This frame is the base of a toddler's sorting cube. Datum: centre of its floor face, z up, mm.

Outline: 140 square, sides hollowed 5, corners R24.5.

Walls at ±x, joined for good and hammered in play: outer face 3 inside the outline, 3.2 thick, its outside thinning to 2.2 at the edge (z 5.8), ends at |x| 46.1.

Door pins: diameter 6, z 14 to 24, at (−38.5, ±63.5). Shut doors: inner faces at |y| 58.4, R1 beads at (44.3, ±59.4), z 24 to 27, freed at 2 to 6 N.

Blocks to pass freely, corners R3.7: star, radii 29.5/14.3, point +y, (30, −28.5); trapezoid, 52 (−y) to 28, 37.5 deep, (−25.5, −28.5); square, 37.5, (28.5, 24); triangle, circumradius 32.5, point −y, (−28, 30).

Squeeze: 110 N. Yearly: 200,000.

The frame has to locate walls, doors and blocks in one piece, so I mould it in PP with everything drafted along one pull.

Each wall's edge drops between the skirt and a 1.3 mm fence. It lands on a step that overlaps it by 0.3 mm, which melts as an ultrasonic shear joint. The step is only 5.8 mm from the rim, where the horn presses, because PP damps the vibration. Three ribs behind each fence carry the hammer's blows into the 3.4 mm deck.

The doors' sockets are 6.3 mm at the mouth, for 6 mm pins. At the free edges a 1.2 mm spring finger overlaps each bead by 1.2 mm. A stiffer guard beside it limits its travel, and its short leg stops the door. The bosses on that side have 4.8 mm bores, too narrow for a door's pin.

Each opening gives its block 0.5 mm of play a side at its narrowest, and has a rounded mouth in a low land.

The part in FreeCAD (millimetres):

```python
"""Frame. The lower frame. Its openings are plain: turned up, it lets the right block fall through untouched."""

import FreeCAD as App
import Part
from FreeCAD import Vector
from math import atan2, cos, degrees, radians, sin, sqrt, tan

WIDTH = 140
CORNER_R, WAIST = 24.5, 5
CORNER = WIDTH / 2 - CORNER_R  # centre of a corner
SIDE_R = (CORNER**2 + (CORNER_R - WAIST) ** 2 - CORNER_R**2) / (2 * WAIST)
SIDE = WIDTH / 2 - WAIST + SIDE_R  # centre of a hollow side
PANEL_INSET = 3
DRAFT, DEEP_DRAFT = 0.6, 1
SHEAR = 0.3
FRAME_T, RIM_R, RIM_W = 2.4, 7.5, 10
SKIRT, SKIRT_LEAN, SKIRT_INSET, SKIRT_EDGE = 22, 7, 2.7, 1.2
BELLY, BELLY_R = 14, 40
SCALLOP, SCALLOP_W = 1.2, 66
DECK, DECK_T, LAND_H, LAND_W, LAND_EDGE = 2.8, 3.4, 1.1, 4, 1
FENCE_INSET, FENCE_T, FENCE_TOP, FENCE_LEAD = 6.45, 1.3, 17, 0.6
RIB_PITCH, RIB_T, RIB_TIP, RIB_FOOT = 29, 1.3, 49.5, 1.5
SEAT = 5.8  # step on which a wall stands, close under the welding horn
FLOOR = DECK + DECK_T
WALL_END = 46.1
WALL_TAPER = 1.3  # the edges thin, to find their grooves
HINGE_X, HINGE_Y, BOSS_D, IDLE_BOSS_D, BOSS_T = 38.5, 63.5, 9.3, 7.8, 1.5
MOUTH_Y = 58.4
SOCKET_L = 18
CATCH_TOP, STOP_X, GUARD_X, GUARD_Y, GUARD_T = 28, 41, 50.3, 52.7, 1.8
HEEL, KNEE, NOSE, TOE = (45.95, 56.9), (45.95, 59.85), (44.7, 61.65), (45.85, 62.8)
FINGER_T = 1.2
BLOCKS = {"Star": (-30, -28.5, 13.5), "Trapezoid": (25.5, -28.5, 13), "Square": (-28.5, 24, 10.5), "Triangle": (28, 30, 10.5)}
STAR_RADII, SQUARE, TRIANGLE_R = (29.5, 14.3), 37.5, 32.5
TRAPEZOID = (52, 28, 37.5)  # its short side is narrowed, so that its opening refuses the square at the mouth
BLOCK_CORNER_R = 3.7
BLOCK_PLAY = 0.5

ORIGIN, Y_AXIS, Z_AXIS = Vector(0, 0, 0), Vector(0, 1, 0), Vector(0, 0, 1)


def drafted(outline, z, amount, angle=DRAFT):
    """An extrusion that narrows away from its sketch, or widens if the angle is negative.

    The outline is a function of its inset.
    """
    inset = abs(amount) * tan(radians(angle))
    near = outline(0).translated(Vector(0, 0, z))
    far = outline(inset).translated(Vector(0, 0, z + amount))
    return Part.makeLoft([near, far], True, True)


def arc(centre, radius, start, turn):
    """An arc that starts at an angle and turns by another, clockwise if that is negative."""
    if turn > 0:
        return Part.makeCircle(radius, centre, Z_AXIS, start, start + turn)
    flipped = Part.makeCircle(radius, centre, Z_AXIS, -start, -start - turn)
    return flipped.rotated(centre, Vector(1, 0, 0), 180)


def plan(inset, z=0):
    """The cube's outline: four hollow sides between round corners."""
    lean = degrees(atan2(CORNER, SIDE - CORNER))
    side = arc(Vector(SIDE, 0, 0), SIDE_R + inset, 180 + lean, -2 * lean)
    corner = arc(Vector(CORNER, CORNER, 0), CORNER_R - inset, -lean, 90 + 2 * lean)
    edges = [edge.rotated(ORIGIN, Z_AXIS, turn) for turn in (0, 90, 180, 270) for edge in (side, corner)]
    return Part.Wire(edges).translated(Vector(0, 0, z))


def drafted_plan(inset, z, amount, angle=DRAFT):
    """A drafted extrusion of the cube's outline."""
    return drafted(lambda lean: plan(inset + lean), z, amount, angle)


def rounded(points, grow, corner=0, round_hollows=False):
    """A counterclockwise polygon with round corners, grown. Its hollow corners are sharp unless they are to be round."""
    corners = []
    for k, (x, y) in enumerate(points):
        (x0, y0), (x1, y1) = points[k - 1], points[(k + 1) % len(points)]
        heading = degrees(atan2(y - y0, x - x0))
        turn = (degrees(atan2(y1 - y, x1 - x)) - heading + 170) % 360 - 170
        side = 1 if turn > 0 else -1
        out = radians(heading + turn / 2 - 90)
        miter = Vector(cos(out), sin(out), 0) * (1 / cos(radians(turn / 2)))
        tip = Vector(x, y, 0)
        if turn > 0 or round_hollows:
            bend = arc(tip - miter * (side * corner), corner + side * grow, heading - 90 * side, turn)
            corners.append((bend.valueAt(bend.FirstParameter), [bend], bend.valueAt(bend.LastParameter)))
        else:
            tip = tip + miter * grow
            corners.append((tip, [], tip))
    edges = []
    for k, (start, bend, _) in enumerate(corners):
        edges += [Part.makeLine(corners[k - 1][2], start), *bend]
    return Part.Wire(edges)


def shape(name):
    """The corners of a block's outline at its widest, before they are rounded."""
    if name == "Star":
        return [(-STAR_RADII[k % 2] * sin(radians(36 * k)), STAR_RADII[k % 2] * cos(radians(36 * k))) for k in range(10)]
    if name == "Trapezoid":
        front, back, depth = (size / 2 for size in TRAPEZOID)
        return [(-front, -depth), (front, -depth), (back, depth), (-back, depth)]
    if name == "Square":
        half = SQUARE / 2
        return [(-half, -half), (half, -half), (half, half), (-half, half)]
    return [(TRIANGLE_R * cos(radians(a)), TRIANGLE_R * sin(radians(a))) for a in (-90, 30, 150)]


def on_deck(name, grow, z, amount, angle):
    """A block's drafted outline where its opening lies on the frame, which is built rim down."""
    x, y, _ = BLOCKS[name]
    points = [(px - x, py + y) for px, py in shape(name)]
    # Hollow corners close up when the outline grows by more than their radius
    round_hollows = grow < BLOCK_CORNER_R
    return drafted(lambda lean: rounded(points, grow - lean, BLOCK_CORNER_R, round_hollows), z, amount, angle)


def rib(x0, x1, y0, y1, top):
    """A drafted rib that stands in the frame."""

    def outline(lean):
        left, right, front, back = x0 + lean, x1 - lean, y0 + lean, y1 - lean
        corners = [(left, front), (right, front), (right, back), (left, back), (left, front)]
        return Part.makePolygon([Vector(x, y, 0) for x, y in corners])

    return drafted(outline, top, RIB_FOOT - top, -DRAFT)


def blade(points, thick, top=CATCH_TOP, foot=RIB_FOOT):
    """A thin upright along a bent line, with round edges."""
    around = points + points[-2:0:-1]
    return drafted(lambda lean: rounded(around, thick / 2 - lean), top, foot - top, -DRAFT)


def level(solid, z):
    """Selects the edges that are centred at a height."""
    return [edge for edge in solid.Edges if abs(edge.CenterOfMass.z - z) < 0.1]


def inner_edges(face):
    """The edges of the holes in a face."""
    outer = face.OuterWire
    return [edge for wire in face.Wires if not wire.isSame(outer) for edge in wire.Edges]


def weld_step():
    """The outer side of the +x groove: a ramp leads the wall's edge onto a step, which it shears as it melts its way down."""
    edge = PANEL_INSET + WALL_TAPER * (1 - SEAT / SKIRT)
    step = Part.Face(plan(1, -BELLY)).extrude(Vector(0, 0, 2 * BELLY))
    step = step.cut(drafted_plan(edge - 0.05, 0, BELLY + 1, -12))
    step = step.cut(drafted_plan(edge + SHEAR, 0, -BELLY - 1))
    step = step.common(Part.makeBox(WIDTH, 2 * WIDTH, 2 * WIDTH, Vector(WALL_END, -WIDTH, -WIDTH)))
    # Tilted to the draft of the wall's edge
    return step.rotated(Vector(WALL_END, 0, 0), Y_AXIS, -DRAFT).translated(Vector(0, 0, SEAT))


def frame_room():
    """The hollow side of the frame, which follows its rim and its sunk deck."""
    room = drafted_plan(SKIRT_INSET, SKIRT, FRAME_T - SKIRT, DEEP_DRAFT)
    room = room.makeFillet(RIM_R - FRAME_T, level(room, FRAME_T))
    room = room.cut(drafted_plan(RIM_W - 1, FRAME_T, FLOOR - FRAME_T, 45))
    return room.makeFillet(4, level(room, FLOOR))


def fence(end):
    """The fence behind the +x wall's edge, and ribs that carry the hammer's blows from it into the deck."""
    body = drafted_plan(FENCE_INSET, FENCE_TOP, RIB_FOOT - FENCE_TOP, -DEEP_DRAFT)
    body = body.makeChamfer(FENCE_LEAD, level(body, FENCE_TOP))
    body = body.cut(drafted_plan(FENCE_INSET + FENCE_T, FENCE_TOP, -FENCE_TOP, DEEP_DRAFT))
    body = body.common(rib(end, WIDTH, -WIDTH, WIDTH, SKIRT))
    for y in (-RIB_PITCH, 0, RIB_PITCH):
        root = SIDE - sqrt((SIDE_R + FENCE_INSET + FENCE_T / 2) ** 2 - y**2)
        body = body.fuse(rib(RIB_TIP, root, y - RIB_T / 2, y + RIB_T / 2, FENCE_TOP - 1))
    return body


def door_catches():
    """The stop and the catch for each door's free edge."""
    # Spring finger: its nose clicks over the door's bead, and its ramp keeps the door at the stop
    catches = blade([HEEL, KNEE, NOSE, TOE], FINGER_T)
    # A guard as tall as the finger shields it and ends its travel. Its short leg, tied to the boss, stops the door
    catches = catches.fuse(
        blade([(STOP_X, MOUTH_Y - GUARD_T / 2 - 0.05), (STOP_X, GUARD_Y), (GUARD_X, GUARD_Y), (GUARD_X, NOSE[1] - 0.5)], GUARD_T)
    )
    return catches.fuse(catches.mirror(ORIGIN, Y_AXIS))


def tray():
    """A frame without its openings: the hinges toward -x, the catches toward +x."""
    # Nothing turns in the bosses beside the catches: a door's pin is too thick for them, so it can't be fitted there
    bosses = [(x, s, d) for x, d in ((-HINGE_X, BOSS_D), (HINGE_X, IDLE_BOSS_D)) for s in (-1, 1)]
    # Bellied skirt with a round rim
    frame = drafted_plan(0, BELLY, SKIRT - BELLY, SKIRT_LEAN).fuse(drafted_plan(0, BELLY, -BELLY, SKIRT_LEAN))
    frame = frame.makeFillet(BELLY_R, level(frame, BELLY))
    frame = frame.makeFillet(RIM_R, level(frame, 0))
    # The skirt's edge dips between the corners
    left, right = Vector(-SCALLOP_W / 2, -WIDTH, SKIRT), Vector(SCALLOP_W / 2, -WIDTH, SKIRT)
    dip = Part.Arc(left, Vector(0, -WIDTH, SKIRT - SCALLOP), right).toShape()
    scallop = Part.Face(Part.Wire([dip, Part.makeLine(right, left)])).extrude(Vector(0, 2 * WIDTH, 0))
    for turn in (0, 90):
        frame = frame.cut(scallop.rotated(ORIGIN, Z_AXIS, turn))
    skirt_edges = []
    for edge in frame.Edges:
        centre = edge.CenterOfMass
        if centre.z > SKIRT - SCALLOP - 0.1 and max(abs(centre.x), abs(centre.y)) > 55:
            skirt_edges.append(edge)
    frame = frame.makeFillet(SKIRT_EDGE, skirt_edges)
    # Hollowed out, but for the steps of the welds, four bosses and the ties between bosses and door stops
    step = weld_step()
    room = frame_room().cut(step).cut(step.rotated(ORIGIN, Z_AXIS, 180))
    for x, s, d in bosses:
        room = room.cut(blade([(x, s * HINGE_Y), (x, s * (HINGE_Y + d))], d, SKIRT + 1, 1))
    tie = rib(STOP_X - RIB_T / 2, STOP_X + RIB_T / 2, MOUTH_Y - 1, HINGE_Y, SKIRT)
    room = room.cut(tie).cut(tie.mirror(ORIGIN, Y_AXIS))
    frame = frame.cut(room)
    frame = frame.fuse(fence(GUARD_X - 0.5))
    frame = frame.fuse(fence(WALL_END + 0.5).rotated(ORIGIN, Z_AXIS, 180))
    frame = frame.fuse(door_catches())
    for x, s, d in bosses:
        socket = Part.makeCone(
            d / 2 - BOSS_T - 0.2, d / 2 - BOSS_T, SOCKET_L, Vector(x, s * HINGE_Y, SKIRT - SOCKET_L), Z_AXIS
        )
        frame = frame.cut(socket)
    # Sunk deck
    frame = frame.cut(drafted_plan(RIM_W, 0, DECK, 45))
    rim = min(frame.Faces, key=lambda face: face.CenterOfMass.z)
    return frame.makeFillet(3, inner_edges(rim))


def opening(name, end, play=BLOCK_PLAY):
    """The room in which a block passes the deck, narrowest at its inner end."""
    return on_deck(name, play, end, -end, -DEEP_DRAFT)


frame = tray()
end = FLOOR

# The lands end within the rim's wall
lands = [on_deck(name, BLOCK_PLAY + LAND_W, DECK, -LAND_H, 45) for name in BLOCKS]
lands = lands[0].multiFuse(lands[1:])
lands = lands.common(Part.Face(plan(RIM_W)).extrude(Vector(0, 0, FLOOR))).removeSplitter()
frame = frame.fuse(lands)
for name in BLOCKS:
    frame = frame.cut(opening(name, end))
land_faces = [
    face
    for face in frame.Faces
    if isinstance(face.Surface, Part.Plane)
    and abs(face.normalAt(0, 0).z) > 0.999
    and abs(face.CenterOfMass.z - (DECK - LAND_H)) < 0.01
]
frame = frame.makeFillet(LAND_EDGE, [edge for land in land_faces for edge in inner_edges(land)])

result = frame
Part.show(result)
```
